- Brings one of several mirrors to the point where two light beams cross at right angles. The slide stands at 45 degrees to both and moves square to them.
- Datum: the line through two M3 threads in the side of a driven shoe, 8 mm apart and centred on the beams.
- All reflecting faces must lie 2.8 mm out from the shoe's side, where the middles of the beams cross. Behind the face, the beam that passes leans toward the slide's edge away from the shoe's rail.
- Glass, all 1 mm thick: a variable mirror, 60 x 18 mm, and three round ones of 14 mm. One place stays open.
- Clear beam height: 9 mm through the variable mirror, 8 mm through the open place, 7 mm through the round ones.
- The beams can reach from 38 to 158 mm along the slide.
- Room: 167 mm beyond the datum and 7 mm behind it. The slide passes a window 36 mm wide, which reaches from 3.7 mm behind the shoe's side to 6.3 mm in front.
- Built 400 times a year.

A mirror out of its plane shifts the reflected beam, so all the glass must sit at one depth. The frame is 3 mm thick with seats 1.2 mm deep. That puts the face of 1 mm glass 2.8 mm from the shoe, and 0.2 mm below the frame's surface.

At 45 degrees an opening looks narrower, and the edge's thickness hides some more. The variable mirror's window is 15 mm wide behind a 1.8 mm ledge, so it passes (15 - 1.8) x 0.707 = 9.3 mm. The open place has the full 3 mm edge and passes 8.5 mm. The 12 mm round holes pass 7.2 mm.

The openings must also follow the beam. From the face to the frame's back the passing beam moves 2.8 mm sideways, or 2.35 mm where it goes through glass. On that side of its middle, a variable mirror's window centred on the slide would leave (7.5 - 2.35) x 0.707 = 3.6 mm, the open place 3.3 mm and the round holes 2.6 mm, where 4.5, 4 and 3.5 mm are needed. So all seats and openings lie 1.4 mm toward the edge away from the rail, which is -y in the program; the screw holes stay centred on the beams. Each side of the passing beam's middle then has at least 4.6, 4.2 and 3.6 mm. The reflected beam has 3.9 mm on the narrow side of the round mirrors, where it needs 3.5 mm.

The seat for the 18 mm glass leaves 2.5 mm of frame on the side away from the rail and 5.3 mm on the other, which makes the slide 26 mm wide, 5 mm clear of the window at each edge.

The round mirrors are 16 mm apart, with 1.8 mm of metal between their seats. The last is at 155 mm, within the beams' reach.

All seats open to one face, so the slide is milled from 6061 in one set-up. It is anodised black against stray light.

CAD program (FreeCAD, mm):

```python
"""Dichroic slide. The datum lies at x = 12 and the shoe's side at z = 0.

The slide reaches from there toward -x; -y is its edge away from the shoe's rail.
"""

import math

import FreeCAD as App
import Part
from FreeCAD import Vector

CLEAR = {2: 2.4, 3: 3.4, 4: 4.5, 5: 5.5}
BLADE_HOLES = [(12, -4), (12, 4)]
BLADE_U = (-154, 18.5)
BLADE_T = 3
GLASS_SEAT = 1.2
LVF_U = -58
LVF_L = 60
OPEN_U = -95
SINK = {2: 4.5, 3: 6.8, 4: 9}
MIRROR_U = (-111, -127, -143)
MIRROR_D = 14
GLASS_Y = -1.4  # the middle of all seats and openings: behind the face, the passing beam leans toward -y


def block(x, y, z):
    """A box between two limits on each axis."""
    return Part.makeBox(x[1] - x[0], y[1] - y[0], z[1] - z[0], Vector(x[0], y[0], z[0]))


def bore(shape, d, depth, points, sink=0):
    """Holes that run down from the top face at each point, countersunk to sink."""
    for x, y in points:
        shape = shape.cut(Part.makeCylinder(d / 2, depth, Vector(x, y, BLADE_T - depth)))
        if sink:
            h = (sink - d) / 2
            shape = shape.cut(Part.makeCone(d / 2, sink / 2, h, Vector(x, y, BLADE_T - h)))
    return shape


def pocket(u, length, width, r, inset, depth):
    """A rectangular pocket down from the top face, about GLASS_Y, with corner arcs centred inset from its sides."""
    hx, hy = length / 2, width / 2
    cx, cy = hx - inset, hy - inset
    reach = math.sqrt(r**2 - inset**2)
    diagonal = r / math.sqrt(2)
    z = BLADE_T - depth
    arcs = []
    for sx, sy in ((1, 1), (-1, 1), (-1, -1), (1, -1)):
        ends = [
            Vector(u + sx * hx, GLASS_Y + sy * (cy - reach), z),
            Vector(u + sx * (cx - reach), GLASS_Y + sy * hy, z),
        ]
        if sx != sy:
            ends.reverse()
        middle = Vector(u + sx * (cx + diagonal), GLASS_Y + sy * (cy + diagonal), z)
        arcs.append(Part.Arc(ends[0], middle, ends[1]))
    edges = []
    for arc, following in zip(arcs, arcs[1:] + arcs[:1]):
        edges.append(arc.toShape())
        edges.append(Part.LineSegment(arc.EndPoint, following.StartPoint).toShape())
    return Part.Face(Part.Wire(edges)).extrude(Vector(0, 0, depth))


def glass_slide(width):
    """A frame with a clear opening, and a seat in which a linear variable coating lies under the face."""
    frame = block(BLADE_U, (-width / 2, width / 2), (0, BLADE_T))
    frame = frame.cut(pocket(LVF_U, LVF_L + 0.2, width - 7.8, 1.6, 0.7, GLASS_SEAT))
    frame = frame.cut(pocket(LVF_U, LVF_L - 3, width - 11, 1.7, 1.7, BLADE_T))
    frame = frame.cut(pocket(OPEN_U, 9, width - 11, 4, 4, BLADE_T))
    return bore(frame, CLEAR[3], BLADE_T, BLADE_HOLES, sink=SINK[3])


slide = glass_slide(26)
for d, depth in ((MIRROR_D + 0.2, GLASS_SEAT), (MIRROR_D - 2, BLADE_T)):
    slide = bore(slide, d, depth, [(u, GLASS_Y) for u in MIRROR_U])

result = slide
Part.show(result)
```
